- Closes a servo's opening in the top of a drone's right wing and carries the servo, so that both come out together.
- Datum: x outboard from the centre line, z forward from the plane that the drone's feet stand on, 48 mm behind the trailing edge, heights above the middle plane.
- Opening: 84.5 × 58.5 mm, corners of 3 mm, centred at x 460, z 334.5. A ledge lies 2.7 mm under the surface, with M3 threads on a 74 × 49 mm grid, 2.8 mm under it. The ledge is open from x 431 to 489, z 305.5 to 363.5, and round the servo's case out to x 499.6.
- Wing surface there: 26 to 29 mm high.
- Servo: its ears seat facing inboard at x 471.9; M3 screws at heights 7 and 17, z 309.9 and 359.4. Its case fills z 314.4 to 354.8 and x 461.9 to 498.6.
- Servo arm: x 452 to 456, 7 mm wide, pivot at height 12, z 324.5. It swings 32° aft and 37° forward, out through the surface.
- Servo at stall: 5 N·m, and up to 210 N along z from its rod, at x 449. Wet on both sides. 25 a year.

Servo and cover must leave the wing as one, so the cover grows two lugs that the servo's ears are screwed to. Sintered PA12 makes the curved face and the lugs together.

The plate is 84 × 58 mm and 2.5 mm thick, with a 0.25 mm gap all round. Four countersunk M3 screws keep the outside flush, in 8 mm pads that reach the threads 2.8 mm down.

The lugs are 7 mm thick and about 8 mm wide, one at each end of the case with 0.3 mm to spare. Each holds two M3 inserts. A stalled servo's torque puts 5/0.0495 = 101 N on each lug, and the force at its shaft 105 N across that: 146 N together. The rod works 23 mm inboard of the lugs, which adds 210 × 0.023/0.0495 = 98 N along the screws.

The arm passes a slot 10 mm wide, from z 309 to 343. At full swing either way it stays about 2 mm clear of the slot's end.

The slot is no longer than the arm needs, because up to 210 × 48/74 = 136 N of the rod's force passes beside it to the inboard screws. A slot to z 358 would leave strips of only 3.5 and 5.5 mm. The wider strip would take 108 N of that over its 10 mm length: 108 × 5/12.6 = 43 MPa, where PA12 breaks at about 48, and the servo's torque bends the strips outward as well. The arm reaches only z 341 at full forward swing, so the slot ends at z 343 and leaves 20.5 mm of plate there. That plate takes nearly all of the force, at 136 × 5/175 = 4 MPa, is 3.7 times as stiff outward as a 5.5 mm strip, and relieves the 3.5 mm strip aft of the slot.

CAD program (CadQuery, mm):

```python
"""Right cover. x and z are the brief's; the wing's upper side faces -y, so a height of 12 is y = -12."""

import math
import cadquery as cq

EDGE = [(0, 809, 6), (66, 809, 6), (76, 808, 5), (85, 803, 3.8), (93, 794, 2.8), (98, 779, 2.3), (101, 750, 2.1), (111, 704, 1.9), (132, 659, 1.8),
        (175, 607, 1.8), (230, 570, 1.9), (285, 550, 2), (399, 512, 2), (655, 426, 2), (912, 339, 2)]  # x, leading edge z, fullness of the nose
CREST = [(0, 450, 72), (60, 450, 72), (90, 447, 68), (140, 437, 55), (200, 420, 43), (280, 395, 35), (453, 355, 28), (700, 300, 22.5), (912, 255, 18.5)]  # x, crest z, half thickness
TAIL_Z, TAIL_H = 48, 1.6  # trailing edge, left open as a drain
COVE_Z, COVE_H = 183, 15  # edge of the elevon bays
WEDGE_Z = 210  # behind it the section is a plain wedge
MID_WING = (252, 278, 306, 338, 370, 402, 438, 478, 522, 574)
CHORD_STEPS = (0, 0.04, 0.09, 0.16, 0.25, 0.36, 0.5, 0.66, 0.83, 1, 1.15, 1.35, 1.55, 1.75, 1.9, 2, 2.15, 2.4, 2.7, 3)  # 0 leading edge, 1 crest, 2 wedge, 3 trailing edge
SEAM = 0.25
CORNER = 3  # in routed openings
FAR = 200  # through cuts
HATCH_T = 1.2
SPOT = 0.3
PAD_DEPTH = 2.8
BOOM_X = 453
LINK_X = 449
BALL_W = 6
SERVO_Y = -12
SERVO_Z = 324.5
ARM_PLATE = 4
SERVO_CASE = (40.4, 20)
SERVO_UP = 10
SERVO_AXIS = 10.1
SERVO_HOLES = (49.5, 10)
SERVO_COLLAR = 1.6
SERVO_SPLINE = (5.9, 3.8)
SERVO_X = LINK_X + BALL_W / 2 + ARM_PLATE + SERVO_SPLINE[1] + 0.5 + SERVO_COLLAR + SERVO_UP  # the ears' seat
COVER_X, COVER_Z, COVER_SIZE, COVER_SCREWS = 460, 334.5, (84, 58), (74, 49)
COVER_T, COVER_SLOT_Z, COVER_SLOT_W, COVER_PAD_D, LUG_T = 2.5, (309, 343), 10, 8, 7  # the slot just clears the arm's swing: the plate ahead of it carries the rod's force
SUNK_D, CLEAR_D, INSERT_D = 6.72, 3.4, 4  # for M3
SIDES = (-1, 1)


def smooth(rows, at):
    """The rows' values at that place, on curves that pass through them and never overshoot."""
    k = min(max(sum(r[0] <= at for r in rows) - 1, 0), len(rows) - 2)

    def slope(i, c):
        p, q = ((rows[j + 1][c] - rows[j][c]) / (rows[j + 1][0] - rows[j][0]) for j in (max(i - 1, 0), min(i, len(rows) - 2)))
        return 2 * p * q / (p + q) if p * q > 0 else 0

    h = rows[k + 1][0] - rows[k][0]
    return [ease((at - rows[k][0]) / h, rows[k][c], h * slope(k, c), rows[k + 1][c], h * slope(k + 1, c)) for c in range(1, len(rows[0]))]


def ease(t, a, rise_a, b, rise_b):
    return (1 + 2 * t) * (1 - t) ** 2 * a + t * (1 - t) ** 2 * rise_a + t * t * (3 - 2 * t) * b + t * t * (t - 1) * rise_b


def station(x):
    return (*smooth(EDGE, x), *smooth(CREST, x))


def airfoil(x, z):
    """An elliptic nose, a smooth run from the crest, and the wedge."""
    edge, full, crest, half = station(x)
    wedge = (COVE_H - TAIL_H) / (COVE_Z - TAIL_Z)
    if z >= crest:
        return half * math.sqrt(max(1 - ((z - crest) / (edge - crest)) ** full, 0))
    if z <= WEDGE_Z:
        return TAIL_H + wedge * (z - TAIL_Z)
    return ease((z - WEDGE_Z) / (crest - WEDGE_Z), airfoil(x, WEDGE_Z), (crest - WEDGE_Z) * wedge, half, 0)


def normal(x, z):
    return cq.Vector(airfoil(x - 0.5, z) - airfoil(x + 0.5, z), -1, airfoil(x, z - 0.5) - airfoil(x, z + 0.5)).normalized()


def spot(x, u):
    edge, _, crest, _ = station(x)
    z = crest + (edge - crest) * math.cos(u * math.pi / 2) if u <= 1 else crest - (crest - WEDGE_Z) * (u - 1) if u <= 2 else WEDGE_Z - (WEDGE_Z - TAIL_Z) * (u - 2)
    return cq.Vector(x, -math.copysign(airfoil(x, z), u), z)


def chord(x, depth, flat, reach=3):
    """The upper surface at one station, sunk by depth; flat keeps the points in the station's plane."""
    points = []
    for u in (u for u in CHORD_STEPS if u <= reach):
        at = x
        for _ in range(5 if flat else 1):
            p = spot(at, u) + (spot(at + 0.01, u) - spot(at - 0.01, u)).cross(spot(at, u + 1e-4) - spot(at, u - 1e-4)).normalized() * depth
            at += x - p.x
        points.append(cq.Vector(x if flat else p.x, p.y, p.z))
    return points


def curve(points):
    return cq.Edge.makeSpline(points, parameters=list(CHORD_STEPS[:len(points)]))


def closed(points):
    """A whole section from its upper half."""
    below = [cq.Vector(p.x, -p.y, p.z) for p in points]
    steps = CHORD_STEPS[:len(points)]
    outline = cq.Edge.makeSpline(below[:0:-1] + points, parameters=[-u for u in steps[:0:-1]] + list(steps))
    return cq.Wire.assembleEdges([outline, cq.Edge.makeLine(points[-1], below[-1])])


def layer(top, bottom, stations):
    """A shell that follows the upper surface between two depths."""
    wires = []
    for x in stations:
        a, b = (chord(x, depth, x in (stations[0], stations[-1])) for depth in (top, bottom))
        wires.append(cq.Wire.assembleEdges([curve(a), cq.Edge.makeLine(a[-1], b[-1]), curve(b), cq.Edge.makeLine(b[0], a[0])]))
    return cq.Workplane(obj=cq.Solid.makeLoft(wires))


def core(depth, stations, reach=2.4):
    """All of the wing that lies deeper than depth."""
    return cq.Workplane(obj=cq.Solid.makeLoft([closed(chord(x, depth, x in (stations[0], stations[-1]), reach)) for x in stations]))


def seat(x, z, lift=0.0):
    """A workplane on the upper surface, or lifted off it, with its z pointing out."""
    out = normal(x, z)
    return cq.Workplane(cq.Plane(origin=cq.Vector(x, -airfoil(x, z), z) + out * lift, normal=out))


SERVO_MID_Z = SERVO_Z - SERVO_AXIS + SERVO_CASE[0] / 2


def make_right_cover():
    """The servo is screwed to two lugs under its cover, and comes out with it."""
    plan = (
        cq.Workplane("XZ", origin=(COVER_X, 0, COVER_Z))
        .rect(*COVER_SIZE)
        .extrude(FAR)
        .edges("|Y")
        .fillet(CORNER - SEAM)
    )
    slot = (
        cq.Workplane("XZ", origin=(BOOM_X, 0, sum(COVER_SLOT_Z) / 2))
        .rect(COVER_SLOT_W, COVER_SLOT_Z[1] - COVER_SLOT_Z[0])
        .extrude(FAR)
        .edges("|Y")
        .fillet(1)
    )
    cover = layer(0, COVER_T, MID_WING).intersect(plan).cut(slot)

    # lugs, one at each end of the servo's case
    case = (
        cq.Workplane("XZ", origin=(SERVO_X + LUG_T / 2, 0, SERVO_MID_Z))
        .rect(2 * LUG_T, SERVO_CASE[0] + 0.6)
        .extrude(FAR + 20)
    )
    lugs = (
        cq.Workplane("XZ", origin=(SERVO_X + LUG_T / 2, SERVO_Y + SERVO_CASE[1] / 2, COVER_Z))
        .rect(LUG_T, COVER_SIZE[1] - 1)
        .extrude(FAR)
        .cut(case)
        .intersect(core(HATCH_T / 2, MID_WING))
    )
    cover = cover.union(lugs)

    # pads and countersunk holes for the cover's screws
    screws = [(COVER_X + a * COVER_SCREWS[0] / 2, COVER_Z + b * COVER_SCREWS[1] / 2) for a in SIDES for b in SIDES]
    for x, z in screws:
        cover = cover.union(seat(x, z, -PAD_DEPTH).circle(COVER_PAD_D / 2).extrude(PAD_DEPTH - HATCH_T + SPOT))
    for x, z in screws:
        # started 0.2 above the surface, with the countersink widened to suit
        cover = cover.copyWorkplane(seat(x, z, 0.2)).cskHole(CLEAR_D, SUNK_D + 0.4, 90, depth=PAD_DEPTH + 1)

    # blind holes for the servo's inserts
    inserts = (
        cq.Workplane("YZ", origin=(SERVO_X, SERVO_Y, SERVO_MID_Z))
        .rarray(SERVO_HOLES[1], SERVO_HOLES[0], 2, 2)
        .circle(INSERT_D / 2)
        .extrude(LUG_T - 1)
    )
    return cover.cut(inserts)


result = make_right_cover()
```
